The back of a drink serving robot arm's turret slopes up at 28° for 102 mm between two cheeks 124 mm apart, and an opening in that slope has to be closed against spills yet opened for battery changes. Measured up the slope from its lower edge, the opening runs from 21 to 95 and is up to 86 wide; a board of 30 x 66 lies across it at 46, with a battery standing 18 mm above the face; three M4 threads wait at 8 on the middle line and at 72, 56 to each side; and a 2 mm foam seal round the opening is to be squeezed to 1.35. It carries nothing but a cleaner's hand, and 60 are needed a year.

With 60 a year and a shape that has to fit round two leaning cheeks, a mould would never pay. The hood is printed in PA12 powder and painted.

Its walls are 2.5 mm. The back rises to 23 mm above the slope, so about 20 mm is free inside for the battery. It keeps 1 mm from the cheeks' inner faces and about 1.1 mm from their edges: the program leaves 1.5 mm to the cheeks' outline, and the casting's draft takes up the rest.

Round the opening a solid land carries a rebate 1.35 deep. The rim meets the metal when the foam is squeezed by a third, so the screws cannot crush it further. The screw heads sit in 11 mm wells: the lower one 4 mm above the slope, where the hood is low, and the upper two at 15 mm. The lower well opens through the hood's upright rear face. With its seat at 9 mm the head would stand 2.1 mm proud of that face, and only 0.85 mm would be left behind the screw hole; at 4 mm the head lies 0.2 mm inside, and 3.2 mm is left behind the hole. This screw is an M4 x 10, which reaches 6 mm below the slope. The threads lie outside the foam and open into the turret, so the screws get threadlocker, which also seals them, again after each battery change. Only three screws come out for a new battery.

CAD program (CadQuery, mm):

```python
"""Turret hood, where it sits on the turret.

x points forward and z to the robot's right from the turret's turning axis, y up from the pedestal's top.
The slope's lower edge, from which the brief measures, lies at x = -85, y = 67.
"""

import math
import cadquery as cq

SHOULDER = (100, 142)  # the arm's shoulder axis, at the upper end of the cheeks
SPAN = {"J1": 80, "J2": 122.5, "J3": 151.5, "J4": 52.3, "J5": 151.5, "J6": 106.5}  # pulley centres
SKIN = 2  # wall round the screw wells; the outer walls have 0.5 more
GASKET_GAP = 1.35
LAND, LIP = 4.5, 1.2  # rim of a cover, and the part of it that bears on the casting
WELLS = {3: 6.7, 4: 11}
TURRET_REAR, TURRET_FRONT, TURRET_HALF = -85, 66, 67
TURRET_PLAN = [(TURRET_REAR - 5, 22), (-62, TURRET_HALF), (41, TURRET_HALF), (TURRET_FRONT + 7, 24)]
CHEEK_LEAN, CHEEK_R, CHEEK_LOW_R, CHEEK_WAIST_R = 40, 60, 50, 90
CHEEK_IN = 62
HOOD_SLOPE, HOOD_SILL, HOOD_L = 28, 67, 102
HOOD_PROFILE = [(-20, -5), (HOOD_L + 3, -5), (HOOD_L + 3, 7), (HOOD_L - 10, 22), (38, 23), (-20, 9)]
HOOD_OPENING = [(21, 28), (32, 43), (95, 43)]
HOOD_SEATS = {4: [(8, 0)], 15: [(72, 56), (72, -56)]}  # its screws, by the height of their seats; the lower head stays inside the rear face
HOOD_SCREWS = [spot for spots in HOOD_SEATS.values() for spot in spots]
CLEAR = {2.5: 2.9, 3: 3.4, 4: 4.5, 5: 5.5, 6: 6.6, 8: 9}


def polar(r, angle, centre=(0, 0)):
    return centre[0] + r * math.cos(math.radians(angle)), centre[1] + r * math.sin(math.radians(angle))


def mirrored(points):
    return [*[(x, -y) for x, y in points], *reversed(points)]


def prism(plane, points, reach, radius, inset=0):
    """A polygon, inset and then rounded, that reaches equally far to both sides of a plane."""
    profile = cq.Workplane(plane).workplane(offset=-reach).polyline(points).close()
    if inset:
        profile = profile.offset2D(-inset, "intersection")
    return profile.extrude(2 * reach).edges(cq.selectors.ParallelDirSelector(plane.zDir)).fillet(radius)


HOOD = cq.Plane((TURRET_REAR, HOOD_SILL, 0), (*polar(1, HOOD_SLOPE), 0), (*polar(1, HOOD_SLOPE + 90), 0))


def cheek(z, height, inset=0):
    """Two round ends joined by hollow arcs."""
    x0, r0, r1, waist = -SPAN["J2"], CHEEK_LOW_R - inset, CHEEK_R - inset, CHEEK_WAIST_R + inset
    a, b, span = waist + r0, waist + r1, SPAN["J2"]
    turn0 = math.degrees(math.acos((a * a + span * span - b * b) / (2 * a * span)))
    turn1 = 180 - math.degrees(math.acos((b * b + span * span - a * a) / (2 * b * span)))
    p, q = polar(r0, turn0, (x0, 0)), polar(r1, turn1)
    cx, cy = polar(a, turn0, (x0, 0))
    return (
        cq.Workplane(cq.Plane((*SHOULDER, z), (*polar(1, CHEEK_LEAN), 0), (0, 0, 1)))
        .moveTo(*p)
        .threePointArc((x0 - r0, 0), (p[0], -p[1]))
        .threePointArc((cx, waist - cy), (q[0], -q[1]))
        .threePointArc((r1, 0), q)
        .threePointArc((cx, cy - waist), p)
        .close()
        .extrude(height)
    )


def hood_land(reach, inset=0):
    inset -= LAND + 0.5
    return prism(HOOD, mirrored(HOOD_OPENING), reach, 6 - inset, inset)


def hood_skin(inset=0):
    rear = TURRET_REAR + inset
    plan = prism(cq.Plane.named("XZ"), mirrored(TURRET_PLAN), SHOULDER[1], 4, inset)
    clip = cq.Workplane("XY").box(50 - rear, 2 * SHOULDER[1], 140, centered=(False, True, True)).translate((rear, 0, 0))
    skin = prism(cq.Plane(HOOD.origin, HOOD.xDir, (0, 0, 1)), HOOD_PROFILE, 70, 3, inset).intersect(plan).intersect(clip)
    for hand in (1, -1):
        skin = skin.cut(cheek(hand * (CHEEK_IN - 1 - inset), hand * 20, -1.5 - inset))
    return skin


def discs(d, spots, start, height):
    return cq.Workplane(HOOD).workplane(offset=start).pushPoints(spots).circle(d / 2).extrude(height)


room = (
    hood_skin(SKIN + 0.5)
    .cut(discs(WELLS[4] + 2 * SKIN, HOOD_SCREWS, -10, 50))
    .cut(hood_land(40).cut(hood_land(50, LAND)))
)

hood = hood_skin().cut(room)
hood = hood.cut(cq.Workplane(HOOD).rect(400, 300).extrude(-50))  # open along the slope
hood = hood.cut(hood_land(GASKET_GAP, LIP).cut(hood_land(10, LAND + 1)))

# Holes for the screws, and wells down to the seats of the heads
for seat, spots in HOOD_SEATS.items():
    hood = hood.cut(discs(CLEAR[4], spots, 0, seat)).cut(discs(WELLS[4], spots, seat, 50))

result = hood
```
